In a clamp for a disc thyristor, this part carries the pull of two bolts to one central pivot. Take the pivot's top as datum: it is a steel dome of 100 mm radius, bearing upward on the part's underside. The bolts stand 52.5 mm either side, in insulating sleeves 17.6 mm across, and each presses down with up to 17 kN through a moulded cup 33.8 mm across at its base and 34.6 mm at its rim, 23 mm higher. The cups need flat seats no more than 15 mm above the datum. Everything lies in a channel 36 mm wide and 140 mm long, with its floor 6 mm below the datum and its top 40 mm above. Cabinet air reaches it; 5,000 are needed yearly.

The bending moment peaks over the pivot at 17 kN × 52.5 mm = 890 N·m and falls to nothing at the bolts, so the depth follows it. The ends are 13 mm deep, which puts the cup seats within their limit. At that depth the middle would reach about 1,090 MPa, so a hump raises it to 30 mm and about 325 MPa. The highest stress is then at the hump's foot, about 365 MPa.

The hump is 64 mm long at its foot and ends short of the cups. Milling this from a solid block would turn about half the steel to chips, so I drop forge it in 42CrMo4, with 7° of draft and a parting line 8 mm above the underside. Only the underside, the cup seats and the two 18 mm holes are machined. It is then hardened, tempered and zinc plated.

CAD program (CadQuery, mm):

```python
"""Pressure bar: z is counted from the forging's parting line, 8 above the pivot's top."""

import cadquery as cq

BOLT_PITCH = 105
BOLT_Y = (-BOLT_PITCH / 2, BOLT_PITCH / 2)
BREAK = 0.5  # size of chamfers and small fillets
BAR_L, BAR_W, BAR_CORNER, BAR_UNDER, BAR_OVER = 135, 30, 4, 8, 5
BAR_DRAFT, BAR_R, BAR_STOCK = 7, 2, 1
SEAM_W, SEAM_T = 0.4, 1.2  # what trimming leaves of the flash
BAR_HOLE = 18
HUMP_Z, HUMP_TOP = 22, (14, 32)
HUMP_FOOT, HUMP_BLEND, CUP_SEAT_Y = (21, 64), 2, 35


def rounded_rect(width, length, corner):
    return cq.Sketch().rect(width, length).vertices().fillet(corner).reset()


def bar_forging():
    top = BAR_OVER + BAR_STOCK
    outline = rounded_rect(BAR_W, BAR_L, BAR_CORNER)
    upper = cq.Workplane("XY").placeSketch(outline).extrude(top, taper=BAR_DRAFT)
    lower = (
        cq.Workplane("XY")
        .placeSketch(outline)
        .extrude(BAR_UNDER + BAR_STOCK, taper=BAR_DRAFT)
        .mirror("XY")
    )
    forging = upper.union(lower).faces("<Z or >Z").edges().fillet(BAR_R)

    hump = (
        cq.Workplane("XY", origin=(0, 0, top))
        .placeSketch(
            rounded_rect(*HUMP_FOOT, BAR_CORNER),
            rounded_rect(*HUMP_TOP, BAR_CORNER).moved(
                cq.Location(cq.Vector(0, 0, HUMP_Z - top))
            ),
        )
        .loft()
    )
    foot_x, foot_y = HUMP_FOOT[0] / 2 + 0.5, HUMP_FOOT[1] / 2 + 0.5
    forging = (
        forging.union(hump)
        .faces(">Z")
        .edges()
        .fillet(BAR_R)
        .edges(
            cq.selectors.BoxSelector(
                (-foot_x, -foot_y, top - 0.1), (foot_x, foot_y, top + 0.1)
            )
        )
        .fillet(HUMP_BLEND)
    )

    seam = (
        cq.Workplane("XY")
        .placeSketch(
            rounded_rect(BAR_W + 2 * SEAM_W, BAR_L + 2 * SEAM_W, BAR_CORNER + SEAM_W)
        )
        .extrude(SEAM_T / 2, both=True)
    )
    return forging.union(seam)


# flat underside for the pivot
underside = (
    cq.Workplane("XY", origin=(0, 0, -BAR_UNDER))
    .rect(2 * BAR_W, 2 * BAR_L)
    .extrude(-BAR_UNDER)
)

# flat seats for the cups
seat_l = BAR_L / 2 - CUP_SEAT_Y
seat_y = CUP_SEAT_Y + seat_l / 2
seats = (
    cq.Workplane("XY", origin=(0, 0, BAR_OVER))
    .pushPoints([(0, -seat_y), (0, seat_y)])
    .rect(BAR_W, seat_l)
    .extrude(HUMP_Z)
)

bar = (
    bar_forging()
    .cut(underside)
    .cut(seats)
    .copyWorkplane(cq.Workplane("XY", origin=(0, 0, BAR_OVER)))
    .pushPoints([(0, y) for y in BOLT_Y])
    .cskHole(BAR_HOLE, BAR_HOLE + 2 * BREAK, 90)
)

result = bar
```
